- Holds a tugger drive wheel's overhung axle in a 10 mm steel plate.
- Zero is the plate's outer face, plus is outward. The plate has a 56 mm bore and four M6 threads on a 70 circle.
- Two sealed 6204 bearings (20 x 47 x 14), with a 16 mm axle collar between them.
- A chain runs from +10 outward.
- Inward, a sliding block stands at −50, and rocks 3° relative to this part.
- Loads at rated torque: 535 N up and 430 N along at +50 (the tyre), 1,240 N of chain pull at +17.
- Bearings must be replaceable in the workshop.
- 400 a year.

The wheel hangs 50 mm outside the plate, so I spread the bearings as far as the collar allows, 30 mm between centres, and bring the outer one close to the chain. It then carries 1.5 kN vertically and (1,240 x 52 + 430 x 85) / 30 = 3.4 kN horizontally, 3.7 kN together. A 6204 stands 6.5 kN at rest.

The housing is turned from C45 bar, 54 mm long. Both bearings share one 47 mm bore, cut in one holding so that they line up. A 4 mm lip stops the inner bearing and a circlip holds the outer one, so axle and bearings come out together.

An 88 x 8 mm flange lies on the plate and its outer end stays 2 mm from the chain. The screws are countersunk for the same reason. Inward the body ends at −46, 4 mm short of the block; rocking by 3° takes 1.5 mm of that.

CAD program (build123d, mm):

```python
"""Bearing housing. z runs outward from its inner end; the plate's outer face, the brief's zero, lies at z = 46."""

import math
from build123d import *

BEARING_OD = 47
HOUSING_D, HOUSING_FLANGE, HOUSING_FLANGE_T, HOUSING_PCD, HOUSING_LIP, HOUSING_LIP_BORE = 56, 88, 8, 70, 4, 41
HOUSING_L = 54
CIRCLIP_SLOT = 2
CIRCLIP_LAND = 4
CLEAR = {3: 3.4, 4: 4.5, 5: 5.5, 6: 6.6, 8: 9, 10: 11, 12: 13.5}
SUNK_HEAD = 2.24
CIRCLIP_GROOVE = 49.5  # groove diameter


def sin(degrees):
    return math.sin(math.radians(degrees))


def cos(degrees):
    return math.cos(math.radians(degrees))


def circle(d, count, start=0, at=(0, 0)):
    return [(at[0] + d / 2 * cos(start + 360 * k / count), at[1] + d / 2 * sin(start + 360 * k / count)) for k in range(count)]


def outline(corners):
    """A polygon of (x, y) or (x, y, corner radius)."""
    with BuildSketch() as sketch:
        with BuildLine():
            Polyline([c[:2] for c in corners], close=True)
        make_face()
        for c in corners:
            if len(c) > 2:
                fillet(sketch.vertices().sort_by_distance((*c[:2], 0))[0], c[2])
    return sketch.sketch


def half_section(*points):
    """A turned piece's section, as (diameter, z)."""
    return Plane.XZ * outline([(d / 2, z) for d, z in points])


HOUSING_HOLES = circle(HOUSING_PCD, 4, 45)
HOUSING_BODY = HOUSING_D - 0.04
GROOVE_Z = HOUSING_L - CIRCLIP_LAND - CIRCLIP_SLOT

neck = HOUSING_L - HOUSING_FLANGE_T
with BuildPart() as housing:
    revolve(half_section((HOUSING_LIP_BORE, 0), (HOUSING_BODY - 2, 0), (HOUSING_BODY, 1), (HOUSING_BODY, neck), (HOUSING_FLANGE, neck), (HOUSING_FLANGE, HOUSING_L - 0.5), (HOUSING_FLANGE - 1, HOUSING_L),
                         (BEARING_OD + 2, HOUSING_L), (BEARING_OD, HOUSING_L - 1), (BEARING_OD, GROOVE_Z + CIRCLIP_SLOT), (CIRCLIP_GROOVE, GROOVE_Z + CIRCLIP_SLOT), (CIRCLIP_GROOVE, GROOVE_Z),
                         (BEARING_OD, GROOVE_Z), (BEARING_OD, HOUSING_LIP), (HOUSING_LIP_BORE, HOUSING_LIP)), Axis.Z)
    with Locations(*[(x, y, HOUSING_L) for x, y in HOUSING_HOLES]):
        CounterSinkHole(CLEAR[6] / 2, SUNK_HEAD * 3, HOUSING_FLANGE_T, counter_sink_angle=90)

result = housing.part
```
